- A benchtop plasma cleaner has a lift-off sheet cover. This part ties the cover's left skirt to the base plate.
- Datum: x inward from the skirt's inner face, y from the base plate's front edge, z from the plate's top.
- Base plate: 6 thick, starting at x 0.5. M4 screws come up through it at x 13.5, y 64, 274 and 484.
- Skirt: flat up to z 19.5, where a bend begins. M4 screws enter from outside at z 10, y 104 and 444, when no hand can reach behind them.
- Room: y 24 to 520, between the feet of two panels. A generator's foot begins at x 23.5.
- Load: the cover's side, and at most the 5.5 kg storage station on top with five specimen holders of 0.24 kg in it, (5.5 + 5 × 0.24) × 9.81 = 66 N downward.
- Dry laboratory; 80 a year.

A level plate has to be joined to an upright skirt, so the rail is a plain angle, laser-cut and folded once from 1.5 mm DC01. It is zinc plated against rust; nobody sees it, so it needs no paint.

The upright is 19 high and ends 0.5 below the skirt's bend, so the two lie flat together. The foot is 22 wide and stays 1.5 clear of the generator. At 472 long, the rail takes in all five screws and clears the panels' feet by at least 10.

The five holes are 5.4 across, for press-in M4 nuts. The skirt's screws cannot be held from behind, and a thread cut in the sheet would have only 1.5 / 0.7 = 2 turns.

The full station's weight puts 66 / 2 = 33 N on each skirt screw. It comes down 3 outside the foot's flat, which pulls the foot's screws with 66 × 3 / 10.5 = 19 N in all.

CAD program (CadQuery, mm):

```python
"""Side rail, placed from the cabinet's left wall (x), its front wall (y) and the bench (z).

The brief's datum lies at x 19.5, y 26, z 25.
"""

import cadquery as cq

CLINCH = {3: 4.2, 4: 5.4, 5: 6.4}  # holes for self-clinching nuts
SKIN = 1.5
FOOT_H = 19
BASE_T = 6
FLOOR = FOOT_H + BASE_T
PLINTH_X = 18
RAIL_H = 19
RAIL_W = 22
SIDE_RAIL = (60, 532)

SIDE_RAIL_FEET = [(33, y) for y in (90, 300, 510)]
SKIRT_SCREWS = [(y, 35) for y in (130, 470)]


def drill(plane, origin, seats, d, depth=12):
    """Cutters for holes from the seats on a plane, along its normal."""
    return cq.Workplane(plane, origin=origin).pushPoints(seats).circle(d / 2).extrude(depth)


x = PLINTH_X + SKIN
middle = sum(SIDE_RAIL) / 2

rail = (
    cq.Workplane("XZ", origin=(0, SIDE_RAIL[0], 0))
    .polyline(
        [
            (x, FLOOR + RAIL_H),
            (x, FLOOR),
            (x + RAIL_W, FLOOR),
            (x + RAIL_W, FLOOR + SKIN),
            (x + SKIN, FLOOR + SKIN),
            (x + SKIN, FLOOR + RAIL_H),
        ]
    )
    .close()
    .extrude(SIDE_RAIL[0] - SIDE_RAIL[1])
)

# the bend: inside, then outside
rail = rail.edges(cq.selectors.NearestToPointSelector((x + SKIN, middle, FLOOR + SKIN))).fillet(SKIN)
rail = rail.edges(cq.selectors.NearestToPointSelector((x, middle, FLOOR))).fillet(2 * SKIN)

rail = rail.cut(drill("XY", (0, 0, FOOT_H), SIDE_RAIL_FEET, CLINCH[4]))
rail = rail.cut(drill("YZ", (PLINTH_X, 0, 0), SKIRT_SCREWS, CLINCH[4]))

result = rail
```
